- Floor on which two strip magazines stand, in a lift that also moves 183 forwards.
- Datum: middle of its rear top edge, where an upright back plate stands; x across, y negative to the front.
- Magazines are 146 wide (in y), 312 long and weigh 5 kg each. Their bays are 147 wide and start at y 0 and −183.
- Each bay ends at a fence 8 thick, held by M4 screws from above at x −100, 17 and 134. For narrower magazines it moves back by 38 or 55.
- A divider 8 thick stands at y −179, with M4 threads in its foot at x −140, 0 and 140.
- Two ribs below at x ±110, with M5 threads at y −179 and −30.
- End plates stand at x ±167.5; with the lift forwards, a cover is 381 in front of the datum.
- Operators slide magazines in by hand.
- 80 a year.

Two magazines weigh only 100 N, so strength isn't the question; flatness and threads are. A plate of 6061, 12 thick, gives the fences' M4 screws full threads and leaves 6.5 under the ribs' sunk M5 heads. It is milled all over.

It is 335 wide, to fit between the end plates, and 356 deep. That carries the front fence, whose front face is at y −338, and stays 25 short of the cover. Fingers need those 25: as the lift moves forwards, a smaller gap can crush one held over the front edge, and a plate 368 deep would leave only 13.

The fences sit at y −151 and −334, which puts their rear faces 147 from back plate and divider. More rows of threads at −113 and −296, and at −96 and −279, take them for the two narrower sizes; two further rows are cut as well.

The divider is screwed from below, so its top stays free, and it covers the ribs' front screws. The front corners are cut off by 4 mm. Hands and magazines slide over the plate, and sharp edges would cut the one and scrape the other: all its outer edges are broken by 0.5, and so are the mouths of the holes in the top.

CAD program (FreeCAD, mm):

```python
"""Magazine table."""

import FreeCAD as App
import Part
from FreeCAD import Vector

UP = Vector(0, 0, 1)
DOWN = Vector(0, 0, -1)


def both(half, middle=0):
    return (middle - half, middle + half)


def grid(us, vs):
    return [(u, v) for u in us for v in vs]


CLEARANCE = {3: 3.4, 4: 4.5, 5: 5.5, 6: 6.6, 8: 9, 10: 11}
CAP_HEAD = {3: 5.5, 4: 7, 5: 8.5, 6: 10, 8: 13, 10: 16}
SUNK = {m: m + 0.5 for m in CAP_HEAD}
SHIFT_STROKE = 183
TABLE_W = 335
TABLE_D = 356  # leaves 25 for fingers in front, with the lift forwards
TABLE_T = 12
FENCE_T = 8
BAY_W = 147
FENCE_YS = [-BAY_W - FENCE_T / 2 - y for y in (SHIFT_STROKE, 0)]
FENCE_SCREW_XS = (-100, 17, 134)
FENCE_SPARE_YS = (-346, -296, -279, -163, -113, -96)
DIVIDER_Y, DIVIDER_SCREW_XS = FENCE_T / 2 - SHIFT_STROKE, (-140, 0, 140)
RIB_X = 110
RIB_SCREW_YS = (DIVIDER_Y, -30)
EDGE = 0.5  # break of the outer edges and of the holes' mouths in the top


def pad(way, level, outline, length):
    """Extrudes a polygon."""
    points = [Vector(x, y, level) for x, y in outline]
    wire = Part.makePolygon(points + points[:1])
    return Part.Face(wire).extrude(way * length)


def drill(shape, way, level, points, d, depth):
    return shape.cut([Part.makeCylinder(d / 2, depth, Vector(x, y, level), way) for x, y in points])


def counterbore(shape, way, level, points, m, through):
    shape = drill(shape, way, level, points, CLEARANCE[m], through)
    return drill(shape, way, level, points, CAP_HEAD[m] + 1, SUNK[m])


def fence_outline(bottom, top, corner=4):
    half = TABLE_W / 2
    return [(-half, bottom), (half, bottom), (half, top - corner), (half - abs(corner), top), (abs(corner) - half, top), (-half, top - corner)]


part = pad(DOWN, 0, fence_outline(0, -TABLE_D, -4), TABLE_T)
part = part.makeChamfer(EDGE, [edge for edge in part.Edges if edge.BoundBox.ZLength > EDGE])  # the upright edges first
part = part.makeChamfer(EDGE, [edge for edge in part.Edges if edge.BoundBox.ZLength < EDGE])
part = drill(part, DOWN, 0, grid(FENCE_SCREW_XS, (*FENCE_YS, *FENCE_SPARE_YS)), 4, TABLE_T)
part = counterbore(part, UP, -TABLE_T, grid(DIVIDER_SCREW_XS, [DIVIDER_Y]), 4, TABLE_T)
part = counterbore(part, DOWN, 0, grid(both(RIB_X), RIB_SCREW_YS), 5, TABLE_T)
part = part.makeChamfer(EDGE, [edge for edge in part.Edges if isinstance(edge.Curve, Part.Circle) and edge.BoundBox.ZMin > -EDGE / 2])

result = part
Part.show(result)
```
